A hotel delivery robot has an upright body of 420 × 490 mm in plan, with corners of radius 70 mm. This part closes its back. Sizes run from the body's centre line and the floor.

- Follows the body's outline, with its rear face 245 mm behind centre.
- Meets the side covers, whose outer faces lie 210 mm out and which end 150 mm behind centre.
- Fits between a sill that ends at 241 mm and a cap that starts at 904 mm.
- Bears on two flat metal flanges 234 mm behind centre. They have M4 threads 105 mm either side of the centre line, at heights of 256 and 894 mm.
- Lets out sound from a 40 mm loudspeaker on the centre line at 868 mm, and air.
- Comes off from behind for service; no screw head may stand proud.
- Indoors, wiped daily, knocked by trolleys. 3,000 a year.

The cover wraps round two corners and needs sunk screw seats, so at 3,000 a year I mould it in ABS and paint it. The wall is 3 mm.

It leaves the mould backwards. Its flanks have 0.6 degrees of draft and reach the full 420 mm at the front edge, where they meet the side covers. That edge lies 151 mm behind centre, and the cover runs from 242 to 903 mm, which leaves a 1 mm gap to every neighbour.

The flanges lie 11 mm inside the rear face. Four wells reach in to them, each with a 2.5 mm floor and a 4.5 mm hole, so the M4 heads sit well below the surface.

Nine slots of 72 × 3 mm, in three rows round the loudspeaker's height, give about 1,900 mm² for sound and air. A field 260 mm wide is sunk 1 mm into the back, and the wall is built up behind it so that it stays 3 mm thick.

CAD program (CadQuery, mm):

```python
"""Rear skin."""

import math
import cadquery as cq

CLEAR = {3: 3.4, 4: 4.5, 5: 5.5, 6: 6.6, 8: 8.5}
WIDTH, DEPTH, CORNER, WALL, DRAFT = 420, 490, 70, 3, 0.6
SLOPE = math.tan(math.radians(DRAFT))
SKIN_Z, SKIN_Y = (242, 903), (-163.5, 150)
PANEL_W, PANEL_Z = 260, (275, 884)  # sunk field of the rear skin
FLANGE_Y = 234
SPEAKER_Z = 868
HOLE_X, HOLE_Z = 105, (256, 894)

edge = SKIN_Y[1] + 1


def u_plan(inset, tail):
    """The plan of the rear end of the body. Its flanks have draft toward that end, from the full width at y = edge."""
    nose = DEPTH / 2 - inset

    def half(y):
        return WIDTH / 2 - inset - (y - edge) * SLOPE

    points = [(half(tail), tail), (half(nose), nose), (-half(nose), nose), (-half(tail), tail)]
    return cq.Sketch().polygon(points + points[:1]).vertices(">Y").fillet(CORNER - inset)


def u_body(inset, tail, z0, z1):
    return cq.Workplane("XY", origin=(0, 0, z0)).placeSketch(u_plan(inset, tail)).extrude(z1 - z0)


def rounded(y, length, width, radius):
    """A plate 1 thick in the middle of the field, from y toward the front."""
    return (
        cq.Workplane("XZ", origin=(0, y, sum(PANEL_Z) / 2))
        .rect(length, width)
        .extrude(1)
        .edges("|Y")
        .fillet(radius)
    )


def at_screws(y):
    """The places of the cover's screws, facing the rear."""
    return cq.Workplane("ZX", origin=(0, y, sum(HOLE_Z) / 2)).rarray(HOLE_Z[1] - HOLE_Z[0], 2 * HOLE_X, 2, 2)


skin = u_body(0, edge, *SKIN_Z).cut(u_body(WALL, edge - 1, SKIN_Z[0] - 1, SKIN_Z[1] + 1))

panel_h = PANEL_Z[1] - PANEL_Z[0]
skin = skin.union(rounded(DEPTH / 2 - WALL, PANEL_W + 6, panel_h + 4, 12))
skin = skin.cut(rounded(DEPTH / 2, PANEL_W, panel_h, 10))

# sound and air slots
skin = skin.cut(
    cq.Workplane("XZ", origin=(0, DEPTH / 2, SPEAKER_Z)).rarray(78, 6, 3, 3).slot2D(72, 3).extrude(6)
)

# Sunk seats for M4 screws, whose floors bear on a flange.
deep = DEPTH / 2 - FLANGE_Y
skin = (
    skin.union(at_screws(FLANGE_Y).circle(14 / 2).extrude(deep - 1, taper=-1))
    .cut(at_screws(FLANGE_Y + 2.5).circle(9.5 / 2).extrude(deep, taper=-1))
    .cut(at_screws(FLANGE_Y).circle(CLEAR[4] / 2).extrude(8, both=True))
)

result = skin
```
